- Front frame of a battery compartment on a field robot: the battery passes through it, and a removable cover seals against it.
- Measure from the middle of the lower edge.
- It closes an aluminium compartment 850 mm wide and 213 mm high, and is never taken off.
- Battery: 640 mm wide, standing from 37 to 177 mm up on a shelf. It must slide straight out.
- Its cable leaves 372 mm to one side, and a hand must reach it.
- Cover: 1.5 mm sheet with M5 screws, opened often. Neighbouring screws may be no more than 200 mm apart.
- A foam strip 7 mm wide runs round the opening and is squeezed to 1 mm.
- Rain and dust, IP54. Make 40 a year.

A flat sheet does this job, so the frame is cut in one pass from 5052.

The window is 776 × 146 mm. Its sill is 37 mm up, level with the shelf, so the battery slides out without being lifted. Six millimetres stay free above it. The width reaches 388 mm to each side, past the cable at 372 mm.

Thin sheet holds no useful M5 thread, so fourteen 7 mm holes take rivet nuts. Common M5 rivet nuts grip up to 3 mm, and the frame uses that full thickness for a flat sealing face. The nuts sit outside the foam and lead into the compartment, so open ones would let rain in along the screws. They must be of the closed-end kind, set with sealant under their heads; the 7 mm holes suit them too.

The nuts stand 177 mm apart along the top and bottom, with two more at each end. Their 10 mm heads stay at least 3 mm clear of the foam. The heads are 1 mm high, so the cover rests on them and the foam is always squeezed to the same thickness.

CAD program (FreeCAD, mm):

```python
"""Box frame. y is the height above the ground: the middle of the lower edge lies at x = 0, y = 921. The cover's side is z = 3."""

import FreeCAD as App
import Part
from FreeCAD import Vector

WHEELBASE = 1000
LEG_X = 150
BOX_L = WHEELBASE - LEG_X
BOX_Z = 921
BOX_H = 213
BOX_T = 2
BOX_FRAME_T = 3
BOX_WINDOW = (776, 146)  # its sill is level with the shelf
BOX_SCREW_PITCH, BOX_ROW_Z, BOX_END_X, BOX_END_Z = 177, (940, 1121), 403, (990, 1072)
SHELF, WINDOW_R = (600, 118, 35), 6
NUT_HOLE = 7
BOTH = (-1, 1)
BOX_SCREWS = [Vector(k * BOX_SCREW_PITCH, z, 0) for k in range(-2, 3) for z in BOX_ROW_Z] + [Vector(way * BOX_END_X, z, 0) for way in BOTH for z in BOX_END_Z]
SHELF_Z = BOX_Z + BOX_T + SHELF[2]

frame = Part.makeBox(BOX_L, BOX_H, BOX_FRAME_T, Vector(-BOX_L / 2, BOX_Z, 0))
window = Part.makeBox(*BOX_WINDOW, BOX_FRAME_T, Vector(-BOX_WINDOW[0] / 2, SHELF_Z, 0))
window = window.makeFillet(WINDOW_R, [e for e in window.Edges if e.BoundBox.ZLength > BOX_FRAME_T / 2])
holes = [Part.makeCylinder(NUT_HOLE / 2, BOX_FRAME_T, p) for p in BOX_SCREWS]
frame = frame.cut([window] + holes)

result = frame
Part.show(result)
```
